This fitting ends a drone's landing leg and sits on top of the skid. All heights are above the skid's axis.

- Skid: a 20 mm aluminium tube with a 1.5 mm wall, at right angles to the leg. It must not be drilled, and must come off for replacement.
- Leg: an aluminium tube, 18 mm outside with a 2 mm wall, cut square 22 mm up. The joint to it is permanent. The leg's tube has no other opening once both its feet are on.
- A separate lower half holds the skid from below, with two M3 x 12 screws 13 mm either side of the axis. They reach 5.7 mm into this fitting.
- Foam pads on the skid begin 43 mm from the leg's axis.
- A hard landing may press on one leg with an estimated 660 N, and the skid may drag with 65 N per leg.
- 600 a year, in mud and fertiliser.

The leg needs a weldable foot and the skid a removable grip, so this is half of a split clamp with a spigot on top. Apart from its notch it is round, so I turn it from 6061-T6 bar.

The spigot is 13.8 mm across and 18 mm long. It slides into the leg's 14 mm bore and aligns the foot before welding. The neck is 20 mm where the 18 mm tube lands, which leaves a ledge for the fillet. In a hard landing the tube's end, about 100 mm², presses on the neck at 660 / 100 = 7 MPa.

Below, the body widens to 32 mm to hold two M3 threads, 7.5 mm deep, outside the skid. A ball mill cuts the 20 mm notch. The face stops 0.3 mm above the axis, so the screws squeeze the skid before the halves meet.

An 8 mm bore runs right through. It lets hot air out of the leg during welding.

The model, in FreeCAD:

```python
"""Skid saddle. Welded into the foot of a leg; a cap clamps the undrilled skid into its notch, and its bore vents the leg's tube."""

import FreeCAD as App
import Part
from FreeCAD import Vector

PITCH = {3: 0.5, 4: 0.7, 5: 0.8}
TAP_DEPTH, CORE_EXTRA = 7.5, 1.5  # blind M3 holes
LEG_D = 18
SKID_D = 20
HOOP_WALL = 2
SADDLE_D, SADDLE_GAP, SADDLE_RIM, SADDLE_NECK, SADDLE_TOP = 32, 0.3, 11.5, 20, 22
SPIGOT_L, SPIGOT_D, SADDLE_BORE = 18, LEG_D - 2 * HOOP_WALL - 0.2, 8
SKID_SCREW_X = 13


def thread_hole(d, depth):
    """A blind tapped hole and its core drilling, from z = 0 down."""
    core = (d - PITCH[d]) / 2
    thread = Part.makeCylinder(d / 2, depth, Vector(0, 0, -depth))
    drilling = Part.makeCylinder(core, CORE_EXTRA, Vector(0, 0, -depth - CORE_EXTRA))
    return thread.fuse(drilling)


r, plug, top, bore = SADDLE_D / 2, SPIGOT_D / 2, SADDLE_TOP + SPIGOT_L, SADDLE_BORE / 2
saddle = Part.makeCylinder(r, SADDLE_RIM - SADDLE_GAP, Vector(0, 0, SADDLE_GAP)).multiFuse([
    Part.makeCone(r, SADDLE_NECK / 2, SADDLE_TOP - SADDLE_RIM, Vector(0, 0, SADDLE_RIM)),
    Part.makeCylinder(plug, SPIGOT_L - 1, Vector(0, 0, SADDLE_TOP)),
    Part.makeCone(plug, plug - 1, 1, Vector(0, 0, top - 1)),
]).removeSplitter()
saddle = saddle.cut(Part.makeCylinder(bore, top + 2, Vector(0, 0, -1)))
saddle = saddle.cut(Part.makeCylinder(SKID_D / 2, 2 * SADDLE_D, Vector(0, -SADDLE_D, 0), Vector(0, 1, 0)))
for x in (-SKID_SCREW_X, SKID_SCREW_X):
    hole = thread_hole(3, TAP_DEPTH).rotated(Vector(0, 0, 0), Vector(1, 0, 0), 180)
    saddle = saddle.cut(hole.translated(Vector(x, 0, SADDLE_GAP)))

result = saddle
Part.show(result)
```
